Close the rear of a 16 mm air cylinder, and keep its magnet piston parked there when the air is off. Zero is the body's shoulder; minus is toward the piston.

- Body: 16 mm bore, opening to 17 mm over the last 1 mm before zero; then a 21 mm recess. A retaining ring bears at +1 mm.
- Air enters through a 1 mm hole in the bore wall at -4.3 mm and must reach the piston.
- Parked piston: its 7.2 mm hub must stop softly at -6.3 mm. A 4.5 mm screw head reaches to -3.8 mm. Round the hub is a groove out to 10.4 mm, with its floor at -7.4 mm. From there out to the skirt, the piston's face is at -6.3 mm again. An outer skirt, 12.7 mm inside, reaches to -4.3 mm.
- The soft stop is a separate ring, 5 mm inside, 7.8 mm outside and 1.9 mm thick, with a rear bead 8.4 mm across and 0.7 mm thick.

Thrust is 181 N at 0.9 MPa. The outer face is visible and gets damp. 3,000 a year.

The cap must attract the magnet, so it is steel; 11SMnPb30 turns well from bar. Nickel of 12 µm protects the face that shows.

To latch, steel must come close to the magnet. A ring 9.8 mm across reaches to -6.9 mm, into the piston's groove, and stops 0.5 mm from its floor, so the soft stop touches first. Behind it a 12 mm nose fits inside the skirt and leaves an open space in the bore where the air enters.

The plug is 15.9 mm across and ends at -3.8 mm, level with the rear edge of the air hole. Its groove, 13.6 mm across and 2 mm wide, takes a 13.5 x 1.5 mm O-ring, squeezed from 1.5 to 1.2 mm. A 20.8 mm flange, 1 mm thick, sits between shoulder and retaining ring and carries the thrust.

The soft stop snaps into a 7.8 mm seat with an 8.4 mm undercut. A blind 5 mm pocket behind it clears the screw head by 0.7 mm.

The part in FreeCAD (millimetres):

```python
"""Rear cap. Here z = 0 is the front of the latch ring, and plus is away from the piston; the body's shoulder is at z = 6.9."""

import FreeCAD as App
import Part
from FreeCAD import Vector

BORE = 16
LEAD = 0.3  # lead-in chamfer
THIN_EDGE = 0.15  # broken edge round the outer face
RECESS_D = 21
CAP_FLANGE_T, CAP_PLUG_L, CAP_NOSE_L, CAP_NOSE_D, CAP_PLAY = 1, 3.8, 2, 12, 0.1
LATCH_D, LATCH_H = 9.8, 1.1
REAR_GLAND_D = 13.6
REAR_GLAND_W = 2
REAR_GLAND_LAND = 0.8
HEAD_POCKET_D, HEAD_POCKET_DEPTH = 5, 3.8
BUFFER_D, BUFFER_BEAD_D, BUFFER_T, BEAD_T = 7.8, 8.4, 1.9, 0.7
PROUD = 0.5  # metal is so far from metal when a damper touches; full thrust takes 0.2 of it
CAP_L = LATCH_H + CAP_NOSE_L + CAP_PLUG_L + CAP_FLANGE_T
BUFFER_SEAT = LATCH_H - PROUD + BUFFER_T
REAR_GLAND_Z = LATCH_H + CAP_NOSE_L + REAR_GLAND_LAND


def disc(d, z, width):
    """A round piece of that diameter, from z upwards."""
    return Part.makeCylinder(d / 2, width, Vector(0, 0, z))


def rim(part, d, z):
    """The round edge of that diameter at that height."""
    return [e for e in part.Edges if isinstance(e.Curve, Part.Circle)
            and abs(2 * e.Curve.Radius - d) < 1e-4 and abs(e.Curve.Center.z - z) < 1e-4]


plug, flange = BORE - CAP_PLAY, RECESS_D - 2 * CAP_PLAY
plug_z, flange_z = LATCH_H + CAP_NOSE_L, CAP_L - CAP_FLANGE_T

# Latch ring, nose with room round it for the air, sealed plug and flange
cap = disc(LATCH_D, 0, LATCH_H).multiFuse([
    disc(CAP_NOSE_D, LATCH_H, CAP_NOSE_L),
    disc(plug, plug_z, CAP_PLUG_L),
    disc(flange, flange_z, CAP_FLANGE_T),
]).removeSplitter()
gland = disc(flange, REAR_GLAND_Z, REAR_GLAND_W).cut(disc(REAR_GLAND_D, REAR_GLAND_Z, REAR_GLAND_W))
cap = cap.cut(gland)

# Damper seat with its undercut, and a blind pocket for the piston screw's head
cap = cap.cut(disc(BUFFER_D, 0, BUFFER_SEAT - BEAD_T))
cap = cap.cut(disc(BUFFER_BEAD_D, BUFFER_SEAT - BEAD_T, BEAD_T))
cap = cap.cut(disc(HEAD_POCKET_D, BUFFER_SEAT, HEAD_POCKET_DEPTH - BUFFER_SEAT))
cap = cap.removeSplitter()

cap = cap.makeChamfer(LEAD, rim(cap, LATCH_D, 0) + rim(cap, BUFFER_D, 0) + rim(cap, CAP_NOSE_D, LATCH_H)
                      + rim(cap, plug, plug_z) + rim(cap, flange, flange_z))
cap = cap.makeChamfer(THIN_EDGE, rim(cap, flange, CAP_L))

result = cap
Part.show(result)
```
